The driver turns a jack by hooking a crank into a ring on the end of its lead screw. That ring is your part.

The screw ends in a flat round flange, 20 mm across and 4 mm thick, of weldable steel; take its outer face as datum. The ring should reach no more than 30 mm beyond it. The crank's hook is 10 mm round bar. It wants a hole of 12 to 16 mm, and its mouth passes over a ring section of up to 8 mm.

The hook applies up to 22.5 Nm about the screw's axis, in both directions. The screw's axial pull does not reach this part. It rides in a damp boot and gets handled with bare hands. 200,000 a year.

Since only torque passes through it, the eye can be a flat punched part, butt welded to the flange over its whole foot. I use 6 mm S355.

The ring is 26 mm outside with a 14 mm hole, in the middle of the hook's range. That leaves a section of 6 × 6 mm, which the hook's mouth clears. The whole eye reaches 26 mm from the flange.

The foot carries the whole torque. It is 14 × 6 mm and fits on the 20 mm flange. In torsion it sees 22500 / (0.254 × 14 × 6²) = 176 MPa, against a shear yield of about 205 MPa. Radii of 3 mm lead from the foot into the ring. The hole is pierced first and the outline blanked after it. Tumbling takes off the sharp edges, and the eye is phosphated and lightly oiled once it is on the screw; without the oil it would rust in a damp boot.

The part in CadQuery (millimetres):

```python
"""Eye. Takes the crank's hook; its foot stands on x = 0."""

import math

import cadquery as cq

EYE_D = 26
EYE_BORE = 14
EYE_T = 6
NECK_W, NECK_R = 14, 3  # the eye's foot is welded to the flange and not forged from it

# centre of the neck fillet, tangent to the neck's side and the eye's rim
reach = EYE_D / 2 + NECK_R
fillet_y = NECK_W / 2 + NECK_R
fillet_dx = math.sqrt(reach**2 - fillet_y**2)
fillet_x = EYE_D / 2 - fillet_dx

# where the fillet runs into the rim
rim_x = EYE_D / 2 - fillet_dx * (EYE_D / 2) / reach
rim_y = fillet_y * (EYE_D / 2) / reach

result = (
    cq.Workplane("XY")
    .moveTo(0, -NECK_W / 2)
    .lineTo(0, NECK_W / 2)
    .lineTo(fillet_x, NECK_W / 2)
    .tangentArcPoint((rim_x, rim_y), relative=False)
    .threePointArc((EYE_D, 0), (rim_x, -rim_y))
    .tangentArcPoint((fillet_x, -NECK_W / 2), relative=False)
    .close()
    .moveTo(EYE_D / 2, 0)
    .circle(EYE_BORE / 2)
    .extrude(EYE_T / 2, both=True)
)
```
